A drone's tail sits on a tube that plugs into the rear of the body and comes off for transport. This part is the socket. Positions in mm: x aft from the nose, on the tube's axis.

- Body: foam, Ø30 at its end at x 898, and hollow ahead of x 880. The part is bonded in Ø24.3 holes through that end, x 880 to 898, and through a 3 mm plywood frame at x 818 to 821.
- Tail tube: carbon fibre, Ø19.9, its front end at x 868, with a Ø3.2 vertical cross hole at x 912 for an M3 screw put in from above.
- Ahead of it, bonded in the same part: a Ø17.9 connector from x 853 to 868, and a Ø17.9 glass-fibre tube that ends at x 853 and is also bonded in a second frame, at x 630 to 633.
- A separate split ring, bore 22, 8 long, squeezes the part on to the tube at x 940 to 948.
- Tail load: 60 N in any direction at x 1395.
- No play; rain and grit. 50 a year.

Everything lies on one axis, so I turn it from 6061-T6 and then mill the slit and cross hole. It is black anodised, as bare aluminium would corrode against the carbon tube in the rain.

The bore is 18 mm for the connector and inner tube, then steps to 19.9 at x 868 and opens to 20 behind x 883. The step at x 868 stops the tail tube after 80 mm of engagement. The Ø24 spigot is bonded in the body, and a Ø27 collar butts against the body's end.

The foam end is soft, so I count on the plywood frame and the inner tube to hold the part. At x 868 the tail's 60 N makes 31.6 N m. The spigot there is 24 x 19.9, 716 mm³, so the stress is 44 MPa, against a yield of about 240.

To remove play at the rear end, a 2 mm slit runs along the top from x 912 to the end. The last 8 mm are turned down to Ø21.95, a wall of about 1 mm that the ring can close on the tube. The cross screw has a flat seat above and an M3 thread in the lower wall. It only sets the tail's angle and keeps the tube in.

The ring holds only the rear end. With a Ø20 bore all the way, the tube's front end would keep 0.1 mm of play, and the tail could rock about the ring by 0.1 x 451 / 76 = 0.6 mm at x 1395. So the bore is Ø19.9 from x 868 to 883, finished to a light push fit on the tube, with the anodising allowed for. A 1 mm taper leads the tube's end into it.

Left open, the slit would let in rain and grit, which can creep along the tube to the connector. So I fill it with soft silicone sealant, of the neutral-cure kind that doesn't attack aluminium. It sets with the tube and the screw in place, both greased so that they come out again; the ring can still close the slit.

The model, in FreeCAD:

```python
"""Tail socket. Bonded in the pod's end; its slit collar shows. x as in the aircraft."""

import FreeCAD as App
import Part
from FreeCAD import Vector

CLEAR = {2: 2.4, 3: 3.4, 4: 4.5, 5: 5.5}  # clearance holes by thread
TUBE_D = 20
TUBE_BORE = 18
TUBE_GRIP = 80
LAND_D, LAND_X, LAND_LEAD = 19.9, 883, 1  # push fit on the tube's front end: bore, rear end and lead-in
SOCKET_X, COLLAR_X, COLLAR_TAPER_X, COLLAR_END = 815, 898, 925, 948
SOCKET_D, COLLAR_D, COLLAR_END_D, TUBE_SCREW_X, TUBE_SCREW_SEAT = 24, 27, 24.6, 912, 11.8
TUBE_SCREW_SPOT = 6
TUBE_CLAMP_BORE, TUBE_CLAMP_LENGTH = 22, 8
SLIT = 2
LIP_D, LIP_X = TUBE_CLAMP_BORE - 0.05, COLLAR_END - TUBE_CLAMP_LENGTH
TUBE_X = COLLAR_END - TUBE_GRIP


def post(d, z0, z1, x=0, y=0):
    return Part.makeCylinder(d / 2, z1 - z0, Vector(x, y, z0))


points = [(SOCKET_X, TUBE_BORE / 2), (TUBE_X, TUBE_BORE / 2), (TUBE_X, LAND_D / 2), (LAND_X, LAND_D / 2),
          (LAND_X + LAND_LEAD, TUBE_D / 2), (COLLAR_END - 0.3, TUBE_D / 2),
          (COLLAR_END, TUBE_D / 2 + 0.3), (COLLAR_END, LIP_D / 2 - 0.3), (COLLAR_END - 0.3, LIP_D / 2), (LIP_X, LIP_D / 2),
          (LIP_X, COLLAR_END_D / 2), (COLLAR_TAPER_X, COLLAR_D / 2), (COLLAR_X, COLLAR_D / 2),
          (COLLAR_X, SOCKET_D / 2), (SOCKET_X + 0.5, SOCKET_D / 2), (SOCKET_X, SOCKET_D / 2 - 0.5)]
profile = Part.Face(Part.makePolygon([Vector(x, y, 0) for x, y in points + points[:1]]))
socket = profile.revolve(Vector(0, 0, 0), Vector(1, 0, 0), 360)

socket = socket.cut(post(3, -COLLAR_D, 0, TUBE_SCREW_X))  # M3
socket = socket.cut(post(CLEAR[3], 0, COLLAR_D, TUBE_SCREW_X))
socket = socket.cut(post(TUBE_SCREW_SPOT, TUBE_SCREW_SEAT, COLLAR_D, TUBE_SCREW_X))
socket = socket.cut(Part.makeBox(COLLAR_END - TUBE_SCREW_X, SLIT, COLLAR_D,
                                 Vector(TUBE_SCREW_X, -SLIT / 2, 0)))  # filled with soft silicone after anodising

result = socket
Part.show(result)
```
